- Body of a palm-sized talking desk companion. It should suggest an animal with hair.
- 400 a year, no money for moulds. The 65 g product falls 750 mm.
- Datum: front face x = 0, rearward positive; y, z from the centre. Outside at most 55 wide, 60 high.
- Front unit enters at x = 0: plate 44.4 square, 2 thick; body 43.2 square. Sprung tongues above and below, 31 wide, have square catches with gussets at x = 22.5, reaching z = ±22.5. They must be releasable. A notch in the body's underside, 1.4 long and 5 wide at x = 3.2, y = −6, takes a prying blade.
- Side −y: USB-C plug body, 6.5 wide, 12.35 high, at x = 8.5; speaker 20 wide, 30 high, 7 deep, at x = 24, behind a 1 mm seal.
- Side +y: key caps, diameter 5, at x = 9.5, z = 14.5, −6.5, −14.5, on a strip with pins at x = 26, z = ±10 and prongs to z = ±18.3.
- Rear: cell 32 x 30 x 8 at y = 3.7, z = 4.5 on 1 mm tape; tail peg, diameter 8 with a flat 3.4 below its axis, 5.5 long, z = −17. Five leads of speaker and cell, 0.8 thick, are held at x = 24 to 28, y = 0, z = −12.7.

With no money for moulds I print the shell in PETG, whose hooks can flex. It prints on its rear wall, mouth up; ribs rise from that wall, and the hooks grow out of the side wall at 45 degrees.

Outside it is 48 mm square and 41 deep, with 2.2 mm side walls. The tuft grows out of the top, 3.5 mm high, its rear flanks near 45 degrees so that they print unsupported.

The front plate rests on a ledge 2 mm down. Grooves 0.9 mm deep take the catches, with 0.3 mm of play for sagging bridges, and four slits in the rear wall let a thin blade lift them.

The port window is 8 x 14.6 mm, so the plug's body passes. Seven slots, 12.8 x 2.6 mm, let the sound out, and two hooks with end stops hold the speaker. Key holes leave 0.4 mm round each cap, and four lips hold the strip's prongs.

A boss thickens the 3.2 mm rear wall to 7 mm, enough for a blind socket 5.8 mm deep. Ribs locate the cell.

The model, in CadQuery:

```python
"""Shell."""

import math

import cadquery as cq

SIZE = 48  # width and height
DEPTH = 41
EDGE_R = 6.5
MID = SIZE / 2
RIM = 1.6  # wall beside the bezel
WALL = 2.2
ROOM = MID - WALL  # half the cavity
REAR_WALL = 3.2  # carries the tail and the cell
BACK = DEPTH - REAR_WALL
BED_EDGE = 0.3
RIM_R = 0.5  # outer edge of the rim
PORT_X, PORT_W, PORT_H, PORT_R = 8.7, 8, 14.6, 1  # passes a USB-C plug body of 12.35 x 6.5
SLOTS, SLOT_X, SLOT_L, SLOT_H, SLOT_R, SLOT_PITCH = 7, 21.9, 12.8, 2.6, 1, 3.9
CREST = [(7.7, 21.7, 22.1, 22.5, 23.1, 0.3), (4.6, 20.7, 22.2, 22.9, 25.4, 1.5), (1.8, 19.9, 22.4, 23.3, 27, 2.5),
         (-0.6, 19.6, 22.7, 23.7, 27.8, 3.1), (-3, 20, 23, 24, 28.1, 3.5)]
LOBE = [(-4.8, 22, 23, 24.2, 27.7, 2.9), (-6.6, 21.8, 22.5, 24.3, 27.2, 2.7), (-8.2, 21.8, 22.3, 24.3, 26.3, 1.9),
        (-9.3, 22.1, 22.5, 24.3, 25.4, 1.1), (-10.1, 22.8, 23.1, 24.1, 24.6, 0.3)]
LOCK_AT, LOCK_TURN, LOCK_L, LOCK_D, LOCK_SUNK = (22.2, -4.4), 33, 15.4, 8.2, 0.7  # an egg, its axis under the top
LOCK_BACK = 26.6  # it ends within the crest
TUFT_ROOT = 0.3  # the tuft starts inside the wall
TAIL_Z = -17  # root on the rear wall
PEG_D, PEG_FLAT, PEG_L, PEG_GAP = 8, 3.4, 5.5, 0.15
BOSS_D, BOSS_H = 11.4, 3.8
SEAM = 0.2
FACE_T = 2  # the face plate stops on the shell's ledge
SKIRT_X = 13.6
SKIRT = ROOM - SEAM  # half its outside
TONGUE_W = 31
TONGUE_X = 26.7
BARB_X = 22.5
BARB_H = 0.9
BARB_PLAY = 0.3  # the bridged strands of both catch faces hang into it
GUSSETS, GUSSET_W = 4, 1  # each catch face is printed as bridges between these
GUSSET_YS = [(TONGUE_W - GUSSET_W) * (k / (GUSSETS - 1) - 0.5) for k in range(GUSSETS)]
RELEASE_PITCH, RELEASE_W, RELEASE_H = 15, 6, 0.6  # slits in the rear wall, two to a tongue: a 0.4 feeler blade in each lifts the barbs
PRY_Y = -6
PRY_W = 5
PRY_L = 2.4
PRY_AT = (FACE_T + PRY_L / 2, PRY_Y)
LEAD_IN = 0.4
PANEL_T = 1.9
PANEL_X = 4.3
GASKET_SET = 0.7
BOARD_W = 39
BOARD_T = 1
BOARD_X = PANEL_X + PANEL_T + GASKET_SET
PARTS_X = BOARD_X + BOARD_T
KEYS = {"wake": 14.5, "volume up": -6.5, "volume down": -14.5}
PLUNGER_TIP = 2.05
PLUNGER_AXIS = 1.63
PLUNGER_PROUD = 0.4  # past the board's edge
SWITCH_Y = BOARD_W / 2 + PLUNGER_PROUD - PLUNGER_TIP
CAP_D, CAP_GAP, CAP_PLAY = 5, 0.4, 0.3
CAP_X = PARTS_X + PLUNGER_AXIS
ARM_Y = SWITCH_Y + PLUNGER_TIP + CAP_PLAY  # inner face of the strip
ARM_X = 23
ARM_W = 4
SPINE_W, PIN_Z, PIN_D, PIN_L, PIN_GAP, PIN_SLOT = 6, 10, 2.4, 1.1, 0.15, 1  # two pins set the strip on the wall
SPINE_X, SPINE_L = ARM_X + SPINE_W / 2, 2 * KEYS["wake"] + ARM_W
PINS = [(SPINE_X, z) for z in (-PIN_Z, PIN_Z)]
PRONG_T = 1
PRONG_GAP = 0.8
PRONG_Z = SPINE_L / 2 + PRONG_GAP + PRONG_T  # outer face
LIP_L, LIP_T, LIP_GRIP, LIP_LAND, LIP_LEAD = 1.4, 1.4, 0.5, 0.2, 0.8  # the prongs snap behind four lips of the shell
LIP_XS = (2 * SPINE_X - BACK, BACK - LIP_L)
SPEAKER_W = 20
SPEAKER_H = 30
SPEAKER_T = 7
SPEAKER_PLAY = 0.4  # to the end of the skirt, which keeps it against its stops
SPEAKER_X = SKIRT_X + SPEAKER_PLAY + SPEAKER_W / 2
SEAL_SET = 1
SPEAKER_Y = -ROOM + SEAL_SET
HOOK_W, HOOK_T, HOOK_GAP, HOOK_GRIP, HOOK_HEAD, HOOK_LAND = 9, 0.9, 0.15, 0.5, 1.3, 0.2  # the speaker snaps in square to the wall
STOP_PITCH = 20
CELL_L = 32
CELL_W = 30
CELL_AT = (3.7, 4.5)
CELL_GAP, RIB_T, RIB_H, RIB_LEAD = 0.6, 1.6, 6, 0.8
RIB_L = 18  # beyond the ribs a jaw grips the cell, and a card parts its tape
CLIP_X, CLIP_W, CLIP_NOSE, CLIP_MOUTH, CLIP_SLOT, CLIP_L = 22.5, 5, 1.2, 0.6, 1, 4.6  # a fork that holds five leads in the middle of the case
CLIP_Z = CELL_AT[1] - CELL_W / 2 - CELL_GAP - RIB_LEAD - RIB_T / 2


def station(x):
    """The plane across the case at x: its X is the case's Y, its Y the case's Z."""
    return cq.Workplane("YZ", origin=(x, 0, 0))


def side(y):
    """The plane along the case at y: its X is the case's X, its Y the case's Z, and it looks toward -Y."""
    return cq.Workplane("XZ", origin=(0, y, 0))


def square(half, length):
    """The case's outline, drawn in to that half width, as a block of that length."""
    return station(0).rect(2 * half, 2 * half).extrude(length).edges("|X").fillet(EDGE_R - (MID - half))


def tuft():
    root = MID - TUFT_ROOT
    # Lock
    hair = (
        cq.Workplane("XY", origin=(*LOCK_AT, MID - LOCK_SUNK))
        .transformed(rotate=(0, 0, LOCK_TURN))
        .moveTo(LOCK_L / 2, 0)
        .ellipseArc(LOCK_L / 2, LOCK_D / 2, 0, 180)
        .close()
        .revolve(360, (0, 0, 0), (1, 0, 0))
    )
    hair = hair.intersect(
        side(0)
        .polyline([(LOCK_BACK + TUFT_ROOT, root), (LOCK_BACK - DEPTH, MID + DEPTH), (LOCK_BACK - DEPTH, root)])
        .close()
        .extrude(MID, both=True)
    )
    # Crest, the saddle after its peak, and lobe
    for sections in (CREST, (CREST[-1], LOBE[0]), LOBE):
        wires = [
            cq.Wire.makePolygon(
                [cq.Vector(front, y, root), cq.Vector(ridge_front, y, MID + height),
                 cq.Vector(ridge_rear, y, MID + height), cq.Vector(rear, y, root)],
                close=True,
            )
            for y, front, ridge_front, ridge_rear, rear, height in sections
        ]
        hair = hair.union(cq.Workplane(obj=cq.Solid.makeLoft(wires)))
    return hair


shell = square(MID, DEPTH)
shell = shell.faces(">X").edges().chamfer(BED_EDGE)
shell = shell.faces("<X").edges().fillet(RIM_R)
shell = shell.union(tuft())
shell = shell.cut(square(ROOM, BACK))
# Seat of the bezel
shell = shell.cut(square(MID - RIM, FACE_T))

# Port window and sound slots
port = side(-ROOM).moveTo(PORT_X, 0).rect(PORT_W, PORT_H).extrude(WALL).edges("|Y").fillet(PORT_R)
slots = (
    side(-ROOM)
    .center(SLOT_X, 0)
    .rarray(1, SLOT_PITCH, 1, SLOTS)
    .rect(SLOT_L, SLOT_H)
    .extrude(WALL)
    .edges("|Y")
    .fillet(SLOT_R)
)
shell = shell.cut(port).cut(slots)

# Key holes with a lead-in, and a blind hole and slot for the pins of the strip
hole_r = CAP_D / 2 + CAP_GAP
key_hole = (
    cq.Workplane("XY")
    .polyline([(0, ROOM - WALL), (hole_r + BED_EDGE, ROOM - WALL), (hole_r + BED_EDGE, ROOM),
               (hole_r, ROOM + BED_EDGE), (hole_r, MID), (0, MID)])
    .close()
    .revolve(360, (0, 0, 0), (0, 1, 0))
)
for z in KEYS.values():
    shell = shell.cut(key_hole.translate((CAP_X, 0, z)))
pin_hole = side(ROOM).moveTo(*PINS[0]).circle(PIN_D / 2 + PIN_GAP).extrude(-PIN_L - PIN_GAP)
pin_slot = (
    side(ROOM)
    .moveTo(*PINS[1])
    .slot2D(PIN_SLOT + PIN_D + 2 * PIN_GAP, PIN_D + 2 * PIN_GAP, 90)
    .extrude(-PIN_L - PIN_GAP)
)
shell = shell.cut(pin_hole).cut(pin_slot)

# Lips for the prongs of the strip: two stand on the rear wall, two grow from the corners at 45 degrees
lip_z, lip_y = PRONG_Z - LIP_GRIP, ARM_Y - LIP_T
for x in LIP_XS:
    lip = (
        station(x)
        .polyline([(ARM_Y, ROOM), (ARM_Y, lip_z), (ARM_Y - LIP_LAND, lip_z), (lip_y, lip_z + LIP_LEAD), (lip_y, ROOM)])
        .close()
        .extrude(BACK - x)
    )
    slope = (
        side(0)
        .polyline([(x + LIP_L, lip_z), (x + LIP_L + MID, lip_z + MID), (x + LIP_L + MID, lip_z)])
        .close()
        .extrude(MID, both=True)
    )
    lip = lip.cut(slope)
    shell = shell.union(lip).union(lip.mirror("XY"))

# Slot through which a blade levers the front unit out
shell = shell.cut(cq.Workplane("XY", origin=(0, 0, -MID)).moveTo(*PRY_AT).rect(PRY_L, PRY_W).extrude(WALL))

# Grooves for the snap barbs, and reliefs for their gussets
catch_x, floor = BARB_X - BARB_PLAY, SKIRT + BARB_H + SEAM
groove = (
    side(0)
    .polyline([(catch_x, ROOM), (catch_x, floor), (TONGUE_X - BARB_H, floor), (TONGUE_X, ROOM)])
    .close()
    .extrude(TONGUE_W / 2 + LEAD_IN, both=True)
)
for y in GUSSET_YS:
    groove = groove.union(
        side(y)
        .polyline([(catch_x - BARB_H, ROOM), (catch_x, ROOM), (catch_x, ROOM + BARB_H)])
        .close()
        .extrude(GUSSET_W / 2 + LEAD_IN, both=True)
    )
shell = shell.cut(groove).cut(groove.mirror("XY"))

# Two hooks that hold the speaker on its gasket; they bend along the layers and rise from the wall at 45 degrees
catch_y, hook_in = SPEAKER_Y + SPEAKER_T, SPEAKER_H / 2 + HOOK_GAP
tip_y, barb_in = catch_y + HOOK_HEAD, SPEAKER_H / 2 - HOOK_GRIP
hook_x = SPEAKER_X - (HOOK_W + HOOK_HEAD) / 2
hook = (
    station(hook_x)
    .polyline([(-ROOM, hook_in), (catch_y, hook_in), (catch_y, barb_in), (catch_y + HOOK_LAND, barb_in),
               (tip_y, hook_in + HOOK_GAP), (tip_y, hook_in + HOOK_T), (-ROOM, hook_in + HOOK_T)])
    .close()
    .extrude(BACK - hook_x)
)
hook = hook.cut(
    cq.Workplane("XY")
    .polyline([(hook_x + HOOK_W, tip_y), (hook_x + HOOK_W + tip_y + ROOM, -ROOM), (BACK, -ROOM), (BACK, tip_y)])
    .close()
    .extrude(hook_in + HOOK_T, both=True)
)
shell = shell.union(hook).union(hook.mirror("XY"))

# End stops of the speaker
stops = (
    station(SPEAKER_X + SPEAKER_W / 2)
    .pushPoints([(-ROOM, STOP_PITCH / 2), (-ROOM, -STOP_PITCH / 2)])
    .rect(catch_y + ROOM, RIB_T, centered=(False, True))
    .extrude(BACK - SPEAKER_X - SPEAKER_W / 2)
)
shell = shell.union(stops)

# Ribs below and above the cell, each with a lead-in
for way, thick in ((-1, RIB_T), (1, WALL)):
    face, top = CELL_AT[1] + way * (CELL_W / 2 + CELL_GAP), BACK - RIB_H
    rib = (
        side(CELL_AT[0] - CELL_L / 2)
        .polyline([(BACK, face), (top + RIB_LEAD, face), (top, face + way * RIB_LEAD),
                   (top, face + way * thick), (BACK, face + way * thick)])
        .close()
        .extrude(-RIB_L)
    )
    shell = shell.union(rib)

# Where the speaker passes on its way to the hooks, the lower rib ends level with the stops
shell = shell.cut(
    station(SPEAKER_X + SPEAKER_W / 2)
    .moveTo(CELL_AT[0] - CELL_L / 2, 0)
    .rect((CELL_L - CLIP_W) / 2 - CELL_AT[0], SPEAKER_H, centered=(False, True))
    .extrude(-RIB_H)
)

# Slits that lead a blade along the wall to each barb
shell = shell.cut(
    station(DEPTH)
    .rarray(RELEASE_PITCH, 2 * ROOM - RELEASE_H, 2, 2)
    .rect(RELEASE_W, RELEASE_H)
    .extrude(-REAR_WALL - RIB_H)
)

# Fork for the leads
clip = cq.Workplane("XY", origin=(CLIP_X, 0, CLIP_Z))
fork = clip.rect(BACK - CLIP_X, CLIP_W, centered=(False, True)).extrude(RIB_T / 2, both=True)
fork = fork.cut(clip.rect(2 * CLIP_L, CLIP_MOUTH).extrude(RIB_T, both=True))
fork = fork.cut(clip.polygon(4, CLIP_NOSE * math.sqrt(2)).extrude(RIB_T, both=True))
fork = fork.cut(clip.moveTo(CLIP_NOSE + CLIP_L / 2, 0).slot2D(CLIP_L, CLIP_SLOT).extrude(RIB_T, both=True))
shell = shell.union(fork)

# Socket of the tail
shell = shell.union(station(BACK).moveTo(0, TAIL_Z).circle(BOSS_D / 2).extrude(-BOSS_H))
socket_l = PEG_L + 2 * PEG_GAP
socket = station(DEPTH).moveTo(0, TAIL_Z).circle(PEG_D / 2 + PEG_GAP).extrude(-socket_l)
socket = socket.cut(
    station(DEPTH)
    .moveTo(0, TAIL_Z - PEG_FLAT - PEG_GAP - PEG_D / 2)
    .rect(2 * PEG_D, PEG_D)
    .extrude(-socket_l)
)
shell = shell.cut(socket)
shell = (
    shell.faces(">X")
    .edges(cq.selectors.BoxSelector((DEPTH - 1, -PEG_D / 2, TAIL_Z - PEG_D / 2), (DEPTH + 1, PEG_D / 2, TAIL_Z + PEG_D / 2)))
    .chamfer(BED_EDGE)
)

result = shell
```
